The hub joins a track mover's plastic drum to its bearings and, on driven wheels, to a chain sprocket. Positions are from the hub's middle along its axis. Sealed bearings, 42 mm outside and 12 mm wide, sit with their outer faces at ±67. The drum has a 54.1 mm bore with two opposite 7.9 mm keys that reach in to 24.2 mm radius, runs from -38.5 to +59.5, and has a 2.6 mm gap at its middle joint, at +10.5, for whatever holds it endwise. The sprocket, 5 mm thick with a 50.2 mm bore and six M5 holes on a 60 mm circle, has its outer face at -48.5. A guard disc snaps on inboard of it, its bead, 49.2 mm inside, at about -64. Torque is 58 N m rated and 85 peak. Idle wheels use the same hub. Outdoor use, mass matters, 6,000 a year.

All the fits are round one axis, so the hub is turned from 6061 aluminium, then milled for keyways and tapped. It is a tube 134 mm long and 54 mm outside with a 38 mm bore. Each end has a seat of 41.98 mm, a light press for the bearing.

A 70 mm flange, 10 mm thick, separates drum and sprocket: the drum stops on one face and the sprocket bolts to the other with six M5 threads. The 50 mm nose beyond it centres the sprocket and has a shallow groove for the guard's bead.

Two 8 mm keyways run the full length, down to 24 mm radius, which leaves 3 mm over the bearing seats. At peak torque each key takes 1,660 N on about 2.8 × 95 mm, or 6 MPa, which the plastic bears. A 51 mm groove at the drum's joint takes a circlip, so the drum is held from inside.

CAD program (FreeCAD, mm):

```python
"""Hub. Tube with a bearing seat in each end, a flange that the sprocket is bolted to, two keyways, and grooves for the drum's circlip and the guard."""

import math
import FreeCAD as App
import Part
from FreeCAD import Vector

TRACK_Y = 138
WHEEL_HALF_W = 49
WHEEL_Y = 148.5
HUB_D, HUB_L, HUB_BORE = 54, 134, 38
HUB_NOSE_D, FLANGE_D, FLANGE_PCD, FLANGE_HOLES, KEYWAY_W, KEYWAY_R = 50, 70, 60, 6, 8, 24
HUB_GROOVE_D, HUB_CLIP_T = 51, 2  # DIN 471 54
BEARING_D = 42
BEARING_W = 12
SEAT_D = BEARING_D - 0.02
CHAIN_Y = 87
SPROCKET_T = 5
GUARD_Y = 79
GUARD_L = 5.5
GUARD_BARB = 0.4


def polar(radius, degrees):
    return radius * math.cos(math.radians(degrees)), radius * math.sin(math.radians(degrees))


def turned(*points):
    """A half section in the XZ plane, from (radius, z) corners."""
    corners = [Vector(x, 0, z) for x, z in points]
    return Part.Face(Part.makePolygon(corners + corners[:1]))


def ring(outer, bore, length, z=0.0):
    """The half section of a bush."""
    a, b, top = bore / 2, outer / 2, z + length
    return turned((a, z), (b, z), (b, top), (a, top))


RIDGE_AT = WHEEL_Y - TRACK_Y
FLANGE_ZS = (CHAIN_Y + SPROCKET_T / 2 - TRACK_Y, RIDGE_AT - WHEEL_HALF_W)
FLANGE_SCREWS = [polar(FLANGE_PCD / 2, (k + 0.5) * 360 / FLANGE_HOLES) for k in range(FLANGE_HOLES)]
HUB_GROOVE_Z, HUB_GROOVE_W = RIDGE_AT - HUB_CLIP_T / 2, HUB_CLIP_T + 0.1
SNAP_Z, SNAP_W, SNAP_D = GUARD_Y - GUARD_L - TRACK_Y - 0.2, 2, HUB_NOSE_D - 2 * GUARD_BARB - 0.3

end, seat, r, nose, c = HUB_L / 2, HUB_L / 2 - BEARING_W, HUB_D / 2, HUB_NOSE_D / 2, 0.5
low, high = FLANGE_ZS
section = turned((HUB_BORE / 2, -seat), (SEAT_D / 2, -seat), (SEAT_D / 2, c - end), (SEAT_D / 2 + c, -end), (nose - c, -end), (nose, c - end),
                 (nose, low), (FLANGE_D / 2, low), (FLANGE_D / 2, high), (r, high),
                 (r, end - c), (r - c, end), (SEAT_D / 2 + c, end), (SEAT_D / 2, end - c), (SEAT_D / 2, seat), (HUB_BORE / 2, seat))
grooves = ring(FLANGE_D, HUB_GROOVE_D, HUB_GROOVE_W, z=HUB_GROOVE_Z), ring(FLANGE_D, SNAP_D, SNAP_W, z=SNAP_Z)

hub = section.revolve(Vector(0, 0, 0), Vector(0, 0, 1), 360)
for groove in grooves:
    hub = hub.cut(groove.revolve(Vector(0, 0, 0), Vector(0, 0, 1), 360))
for x in (KEYWAY_R, -KEYWAY_R - FLANGE_D):
    hub = hub.cut(Part.makeBox(FLANGE_D, KEYWAY_W, HUB_L, Vector(x, -KEYWAY_W / 2, -HUB_L / 2)))
for x, y in FLANGE_SCREWS:
    hub = hub.cut(Part.makeCylinder(2.5, high - low, Vector(x, y, low)))

result = hub.removeSplitter()
Part.show(result)
```
